Seal the place where a servo's flat lead leaves its housing. Splashes must stay out, and a tug on the lead must not pull the seal through.

Heights are from the underside of the housing's floor. The end wall is 1.5 mm thick, with a notch 5.4 mm wide, narrowing slightly downward, from z = 1.0 to its open top at z = 6.4. There the next housing part closes it, and its inner lip comes down to z = 5.2 just inside the wall. The housing's O-ring, 0.7 mm thick, runs across the notch in a gland from z = 5.88 to 6.4 and needs support there.

Three wires of 1.2 mm lie side by side, touching, at z = 2.2. Grease and traces of fuel are present. One per servo, 20,000 a year.

Nitrile rubber stands grease and fuel, and is pressed in a mould. The piece is a waist between two flanges, so the wall itself holds it when the lead is pulled.

The waist is 5.76 mm wide for a 5.4 mm notch, 0.18 mm of squeeze on each side. The inner flange is 0.7 mm thick and stands 0.4 mm higher than the lip allows, so closing the housing presses the rubber down round the wires. Outside, a tapered boot 1.6 mm long covers the notch and eases the lead's bend.

The O-ring must not sag into the notch, so a step at z = 5.88 continues its gland across the rubber.

The wires pass through three 1.05 mm bores, which grip them by about 12%. A 0.4 mm slot joins the bores to take the webs of the flat lead.

The model, in FreeCAD:

```python
"""Grommet. Drawn free, in the case's own frame. It is wedged in the cover's notch, pressed down by the middle case, and backs the seal ring."""

import math
import FreeCAD as App
import Part
from FreeCAD import Vector

CASE_L = 35.9
CASE_W = 19.5
LOW_SEAM = 6.4
DRAFT = 1
BAND_Z, COVER_TAPER = 5, 2  # the bottom cover leans in below a straight band
WALL = 1.5
FLOOR = 1
ROOM_CORNER, ROOM_R, ROOT_R = 4.7, 1.5, 0.4  # the sealed room's corners pass inside the screws
GLAND_W = 0.9
GLAND_H = 0.52
LIP_PLAY = 0.05
LIP_H = 1.2
GLAND_OUT = GLAND_W - LIP_PLAY  # outward from the room's outline
WIRE_D, LEAD_Z = 1.2, 2.2
WIRE_GRIP_D, LEAD_WEB = 1.05, 0.4  # the grommet's bores squeeze the wires by 12%
NOTCH_W, GROMMET_W, GROMMET_FOOT, GROMMET_OUT, GROMMET_IN = 5.4, 6.8, 0.4, 1.6, 0.7
GROMMET_SQUEEZE, GROMMET_PRESS = 0.18, 0.4  # in the notch, and under the middle case's lip: 15 to 25% in all


def lean(height, angle):
    return height * math.tan(math.radians(angle))


def polygon_face(points):
    return Part.Face(Part.makePolygon(points + points[:1]))


def rounded_wire(points, radius):
    """A closed convex polygon with rounded corners."""
    arcs = []
    for i, corner in enumerate(points):
        back = (points[i - 1] - corner).normalize()
        ahead = (points[(i + 1) % len(points)] - corner).normalize()
        half = back.getAngle(ahead) / 2
        reach = radius / math.tan(half)
        middle = corner + (back + ahead).normalize() * (radius / math.sin(half) - radius)
        arcs.append(Part.Arc(corner + back * reach, middle, corner + ahead * reach))
    edges = []
    for i, arc in enumerate(arcs):
        following = arcs[(i + 1) % len(arcs)]
        edges.append(arc.toShape())
        edges.append(Part.LineSegment(arc.EndPoint, following.StartPoint).toShape())
    return Part.Wire(edges)


def room_outline(z=0, grow=0):
    """The sealed room in plan, grown all round."""
    x = CASE_L / 2 - WALL + grow
    y = CASE_W / 2 - WALL + grow
    c = ROOM_CORNER + 2 * grow * math.tan(math.pi / 8) / math.sqrt(2)
    points = [
        Vector(x, -y + c, z), Vector(x, y - c, z),
        Vector(x - c, y, z), Vector(-x + c, y, z),
        Vector(-x, y - c, z), Vector(-x, -y + c, z),
        Vector(-x + c, -y, z), Vector(x - c, -y, z),
    ]
    return rounded_wire(points, ROOM_R + grow)


def pocket(mouth, floor, taper):
    """The room that a core leaves: it narrows from its mouth to its floor, and is rounded there."""
    core = Part.makeLoft([room_outline(floor, -lean(mouth - floor, taper)), room_outline(mouth)], True, True)
    return core.makeFillet(ROOT_R, [e for e in core.Edges if e.BoundBox.ZMax < floor + 0.01])


def make_bottom_cover():
    """The bottom cover's end, as far as it meets the grommet."""
    y = -CASE_W / 2
    cover = polygon_face([
        Vector(0, y, 0),
        Vector(CASE_L / 2 - lean(BAND_Z, COVER_TAPER), y, 0),
        Vector(CASE_L / 2, y, BAND_Z),
        Vector(CASE_L / 2, y, LOW_SEAM),
        Vector(0, y, LOW_SEAM),
    ]).extrude(Vector(0, CASE_W, 0))
    cover = cover.cut(pocket(LOW_SEAM - LIP_H, FLOOR, COVER_TAPER))
    cover = cover.cut(Part.Face(room_outline(LOW_SEAM - LIP_H)).extrude(Vector(0, 0, LIP_H)))
    # for the grommet
    x = CASE_L / 2 - 2 * WALL
    foot = NOTCH_W / 2 - lean(LOW_SEAM - FLOOR, DRAFT)
    notch = polygon_face([
        Vector(x, -foot, FLOOR),
        Vector(x, foot, FLOOR),
        Vector(x, NOTCH_W / 2, LOW_SEAM),
        Vector(x, -NOTCH_W / 2, LOW_SEAM),
    ]).extrude(Vector(4 * WALL, 0, 0))
    return cover.cut(notch)


def boot_outline(x, shrink=0):
    y = GROMMET_W / 2 - shrink
    low, high = GROMMET_FOOT + shrink, LOW_SEAM - shrink
    return rounded_wire([Vector(x, -y, low), Vector(x, y, low), Vector(x, y, high), Vector(x, -y, high)], 1 - shrink)


def make_lead():
    """The flat lead's way through the grommet."""
    web = Part.makeBox(CASE_L, 2 * WIRE_D, LEAD_WEB, Vector(0, -WIRE_D, LEAD_Z - LEAD_WEB / 2))
    wires = [
        Part.makeCylinder(WIRE_GRIP_D / 2, CASE_L, Vector(0, y, LEAD_Z), Vector(1, 0, 0))
        for y in (-WIRE_D, 0, WIRE_D)
    ]
    return web.multiFuse(wires).removeSplitter()


inner, top, under_lip = CASE_L / 2 - WALL, LOW_SEAM + GROMMET_SQUEEZE, LOW_SEAM - LIP_H + GROMMET_PRESS

# inner flange
flange = Part.makeBox(GROMMET_IN, GROMMET_W, under_lip - FLOOR, Vector(inner - GROMMET_IN, -GROMMET_W / 2, FLOOR))

# outer flange and boot
boot = Part.makeLoft([
    boot_outline(CASE_L / 2 - 0.3),
    boot_outline(CASE_L / 2 + GROMMET_OUT, lean(GROMMET_OUT + 0.3, 10)),
], True, True)

cover = make_bottom_cover()

# waist
waist_w = NOTCH_W + 2 * GROMMET_SQUEEZE
waist = Part.makeBox(
    WALL + LIP_PLAY, waist_w, top - FLOOR + GROMMET_SQUEEZE,
    Vector(inner - LIP_PLAY, -waist_w / 2, FLOOR - GROMMET_SQUEEZE),
)

grommet = waist.multiFuse([flange.cut(cover), boot.cut(cover)]).removeSplitter()
grommet = grommet.cut(Part.Face(room_outline(LOW_SEAM - GLAND_H, GLAND_OUT)).extrude(Vector(0, 0, top - LOW_SEAM + GLAND_H)))
grommet = grommet.cut(make_lead())

result = grommet.removeSplitter()
Part.show(result)
```
